- Lower wall of a telescopic boom's outer box, and the track for a slide pad.
- Datum: boom pivot axis.
- Joins two steel side plates, 148 mm apart inside.
- A nylon pad, 40 mm wide, runs along the middle with its face 91.5 mm above the datum. It needs 0.5 mm of clearance, and travels from 85 mm behind the pivot to 995 mm ahead.
- The column's head, 78 mm in radius about the pivot, turns just underneath.
- In front is a full-width roller, 50 mm across, 1,568 mm ahead and 80 mm up. At the rear is an end plate, 143 mm behind.
- A pane of 800 kg, swung sideways, hangs 0.34 m beside the boom's middle. With the head's own weight it twists the boom with 3 kNm.
- Yearly need: 200.

The gap between pad and column head is what sets the thickness. The upper face has to lie at 91 mm and the column's head reaches 78, so an 8 mm plate keeps 5 mm clear below.

The plate closes the box, and that is what resists the twist. 3 kNm round a closed section of about 158 × 236 mm is only 5 MPa of shear in 8 mm; an open channel would turn far more.

It is a plain laser-cut rectangle of S355, 1,665 × 148 mm, with no holes, so the pad's track is smooth. The front end stops 1,530 mm ahead of the pivot, 13 mm short of the roller. The rear end stops 135 mm behind it, 8 mm short of the end plate.

CAD program (build123d, mm):

```python
"""Boom bottom. x runs to the rear from the pivot axis; z = 0 is the lower face, 83 above that axis."""

from math import radians, sin, tan
from build123d import *

BOOM_IN = 74
BOOM_WEB_T = 8
BOOM_BOTTOM_SPAN = (-1530, 135)


def rounded(corners, closed=True):
    """Lines through corners (x, y), with an arc where a corner is (x, y, radius)."""
    points, runs = [Vector(*c[:2]) for c in corners], []
    for k, (corner, p) in enumerate(zip(corners, points)):
        if len(corner) < 3 or not corner[2]:
            runs.append([p])
            continue
        back, ahead = (points[k - 1] - p).normalized(), (points[(k + 1) % len(points)] - p).normalized()
        half, r = radians(back.get_angle(ahead)) / 2, corner[2]
        runs.append([p + back * (r / tan(half)), p + (back + ahead).normalized() * (r / sin(half) - r), p + ahead * (r / tan(half))])
    return chain(runs, closed)


def chain(runs, closed=True):
    """Points and three-point arcs, joined by lines."""
    edges = []
    for k, run in enumerate(runs):
        if len(run) == 3:
            edges.append(Edge.make_three_point_arc(*run))
        following = runs[(k + 1) % len(runs)][0]
        if (closed or k < len(runs) - 1) and (following - run[-1]).length > 1e-6:
            edges.append(Edge.make_line(run[-1], following))
    return Wire(edges)


def outline(corners):
    face = Face(rounded(corners))
    return face if face.normal_at().Z > 0 else -face


def span(x0, x1, half, r=0):
    return outline([(x0, -half, r), (x1, -half, r), (x1, half, r), (x0, half, r)])


with BuildPart() as part:
    extrude(span(*BOOM_BOTTOM_SPAN, BOOM_IN), amount=BOOM_WEB_T)

result = part.part
```
